The legs of a spraying drone lean outward, and this part fixes the top of one leg to the underside of the centre plate; 800 are needed a year, for outdoor use with chemicals. Its datum is the point where the leg's axis meets the plate: the axis leans 37.6° from vertical, the 25 × 2 mm tube ends 22 mm down that axis, and an M5 bolt crosses it at 42 mm; the plate has M5 threads 26 mm behind the datum on the middle line, and 37 mm ahead of it, 23 mm to each side, and their screws must be reached from straight below with the leg in place. The leg pulls or pushes along its axis with about 350 N, and a hard landing also bends it sideways with up to 45 N·m.

With the leg fitted, a screwdriver has to pass it. The two front screws sit 23 mm off the middle line, and the body round the leg is 32 mm wide, so their heads clear it by nearly 3 mm. The foot is 7 mm thick and widens forward to reach them, since the leg leans that way and would tip the foot about its front edge.

The leg sits 36 mm deep in a 25.2 mm bore, about one and a half diameters, so that 45 N·m presses on its ends with 1.9 kN. It stops on a shoulder at 22 mm. The walls beside it are 3.4 mm, and 350 N on the cross bolt bears on them with only 10 N/mm².

Above the leg a 21 mm bore runs on through the foot, to save weight. The angled body, flat foot and slanting bore are milled from 6061-T6; 800 a year would hardly repay a casting tool.

The part in FreeCAD (millimetres):

```python
"""Leg socket. Its foot is screwed from below to nuts in the lower plate, so that a landing frame comes off with its two sockets."""

import math
import FreeCAD as App
import Part
from FreeCAD import Vector

DOWN = Vector(0, 0, -1)
CLEAR = {3: 3.4, 4: 4.5, 5: 5.5, 6: 6.6}


def sin(angle):
    return math.sin(math.radians(angle))


def cos(angle):
    return math.cos(math.radians(angle))


def tan(angle):
    return math.tan(math.radians(angle))


LEG_D = 25
LEG_WALL = 2
LEG_LEAN = 25  # of a frame, from upright
LEG_ANGLE = 61  # between leg and skid
LEG_WAY = Vector(sin(LEG_ANGLE) * sin(LEG_LEAN), cos(LEG_ANGLE), sin(LEG_ANGLE) * cos(LEG_LEAN))  # of the left front leg
LEG_TILT = math.degrees(math.acos(LEG_WAY.z))
LEG_SHORT = 22  # from the plate's underside to the leg's end
LEG_BOLT = 42  # likewise, to its bolt
SOCKET_L = 58
SOCKET_W = 32
SOCKET_SCREWS = [(-26, 0), (37, 23), (37, -23)]  # from below, clear of the leg
SOCKET_FOOT = 7
SOCKET_EAR = 7  # beyond a screw
SOCKET_WAY = Vector(sin(LEG_TILT), 0, -cos(LEG_TILT))
LEG_SEAT = (SOCKET_WAY * SOCKET_L, SOCKET_WAY * -1, LEG_D + 0.2, SOCKET_L - LEG_SHORT)
SOCKET_CORE = (SOCKET_WAY * LEG_SHORT, SOCKET_WAY * -1, LEG_D - 2 * LEG_WALL, LEG_SHORT + 10)  # for lightness
SOCKET_HOLES = [(Vector(*p, 0), DOWN, CLEAR[5], SOCKET_FOOT + 0.5) for p in SOCKET_SCREWS]
LEG_BOLT_HOLE = (SOCKET_WAY * LEG_BOLT + Vector(0, SOCKET_W / 2, 0), Vector(0, -1, 0), 5.2, SOCKET_W + 1)


def outline(corners, v_way=Vector(0, 1, 0)):
    """A face through corners (u, v), or (u, v, radius) where one is rounded. u runs along x, v along v_way."""
    points, edges, ends = [Vector(c[0], 0, 0) + v_way * c[1] for c in corners], [], []
    for k, corner in enumerate(corners):
        at, radius = points[k], corner[2] if len(corner) > 2 else 0
        if not radius:
            ends.append((at, None, at))
            continue
        back, on = (points[k - 1] - at).normalize(), (points[(k + 1) % len(points)] - at).normalize()
        half = math.degrees(back.getAngle(on)) / 2
        middle = at + (back + on).normalize() * (radius / sin(half) - radius)
        ends.append((at + back * (radius / tan(half)), middle, at + on * (radius / tan(half))))
    for (_, _, last), (start, middle, end) in zip(ends[-1:] + ends, ends):
        if (start - last).Length > 1e-6:
            edges.append(Part.LineSegment(last, start).toShape())
        if middle is not None:
            edges.append(Part.Arc(start, middle, end).toShape())
    return Part.Face(Part.Wire(edges))


def drill(shape, holes):
    """Plain holes, each given as (at, along, d, depth)."""
    return shape.cut([Part.makeCylinder(d / 2, depth, at, along) for at, along, d, depth in holes])


def socket_corner(along, across):
    return along * sin(LEG_TILT) + across * cos(LEG_TILT), across * sin(LEG_TILT) - along * cos(LEG_TILT)


(SOCKET_TAB, _), (SOCKET_TOE, SOCKET_HALF) = SOCKET_SCREWS[:2]
SOCKET_ENDS = (SOCKET_TAB - SOCKET_EAR, SOCKET_TOE + SOCKET_EAR)
SOCKET_SECTION = [
    (SOCKET_ENDS[0], 0), (SOCKET_ENDS[0], -SOCKET_FOOT), (SOCKET_FOOT * tan(LEG_TILT) - SOCKET_W / 2 / cos(LEG_TILT), -SOCKET_FOOT, 6.5),
    (*socket_corner(SOCKET_L, -SOCKET_W / 2), 1), (*socket_corner(SOCKET_L, SOCKET_W / 2), 1),
    (SOCKET_FOOT * tan(LEG_TILT) + SOCKET_W / 2 / cos(LEG_TILT), -SOCKET_FOOT, 6.5), (SOCKET_ENDS[1], -SOCKET_FOOT), (SOCKET_ENDS[1], 0),
]
SOCKET_SIDE = [
    (SOCKET_ENDS[0], SOCKET_W / 2, 6), (SOCKET_TOE - 3 * SOCKET_EAR, SOCKET_W / 2, 6.5), (SOCKET_TOE - SOCKET_EAR / 2, SOCKET_HALF + SOCKET_EAR, 6),
    (SOCKET_ENDS[1], SOCKET_HALF + SOCKET_EAR, 6),
]
SOCKET_PLAN = SOCKET_SIDE + [(u, -v, r) for u, v, r in reversed(SOCKET_SIDE)]

section = outline(SOCKET_SECTION, Vector(0, 0, 1))
section.translate(Vector(0, -SOCKET_W / 2, 0))
socket = section.extrude(Vector(0, SOCKET_W, 0))
socket = socket.cut(Part.makeBox(SOCKET_ENDS[1] - SOCKET_ENDS[0], 2 * SOCKET_W, SOCKET_FOOT, Vector(SOCKET_ENDS[0], -SOCKET_W, -SOCKET_FOOT)))
foot = outline(SOCKET_PLAN).extrude(DOWN * SOCKET_FOOT)
socket = socket.fuse(foot).removeSplitter()
socket = drill(socket, [LEG_SEAT, SOCKET_CORE, LEG_BOLT_HOLE, *SOCKET_HOLES])

result = socket.removeSplitter()
Part.show(result)
```
